- Two parallel rails, 305 mm apart, carry a granulator's 245 kg motor and let it slide to tension the belts. 80 a year.
- Datum along the rail: the motor's middle in its working place; minus is toward the driven pulley.
- Foot holes at ±159 mm; the feet end at ±185 mm.
- The motor slides 50 mm to minus, for laying in belts, and 30 mm to plus, for taking up stretch.
- Held by M16 T-slot bolts to DIN 787 for an 18 mm slot, with heads 28 mm square and 10 mm high.
- Blocks for the tension screws, 25 mm long, stand on both ends of the rail. The bolts must go in with the blocks in place.
- Underneath, two 80 mm wide beams at -192 and -17 mm.
- The feet stand no more than 45 mm above the beams.
- Net belt pull (tight side less slack side) up to 5.4 kN.

The length follows from the travel: 370 mm of feet, 80 mm of sliding, two 25 mm blocks and 5 mm to spare make 505 mm.

The T-slot has an 18 mm throat and a room 30 mm wide and 12 mm high for the bolt heads. In a bar 60 x 40 mm that leaves lips 18 mm deep above the heads and a 10 mm floor below, so the slot does not open into the beams.

With blocks on both ends, the bolts cannot slide in from there. A window, 52 x 32 mm, is milled down into the slot 72 mm to the minus side of the motor's middle. Neither bolt's range of travel reaches it, so no head can end up under it.

S235 bar is sawn, milled and welded to the beams, then zinc-plated.

CAD program (CadQuery, mm):

```python
"""Motor rail.

x runs from the rail's minus end, which lies 262 mm to the minus side of the motor's middle; y = 0 is the top, under the feet.
The _U values count along the rail from the driven pulley's axis, 892 mm to the minus side of the motor's middle.
"""

import cadquery as cq

MOTOR_RAIL_U, MOTOR_RAIL_W = (630, 1135), 60
T_SLOT = (18, 30, 12, 30)  # DIN 650: throat, room, its height, floor
BOLT_WINDOW_U, BOLT_WINDOW = 820, (20, 32, 20)  # lets the T-slot bolts in: run, width, depth
BASE_H = 40  # of the rail, and of the beams under it


def block(width, depth, top=0):
    return cq.Workplane("XZ", origin=(0, -top, 0)).box(
        span, width, depth, centered=(False, True, False)
    )


throat, room, high, floor = T_SLOT
span = MOTOR_RAIL_U[1] - MOTOR_RAIL_U[0]
run, width, depth = BOLT_WINDOW

window = (
    cq.Workplane("XZ")
    .center(BOLT_WINDOW_U - MOTOR_RAIL_U[0], 0)
    .slot2D(run + width, width)
    .extrude(depth)
)
rail = (
    block(MOTOR_RAIL_W, BASE_H)
    .cut(block(throat, floor))
    .cut(block(room, high, top=floor - high))
    .cut(window)
)

result = rail
```
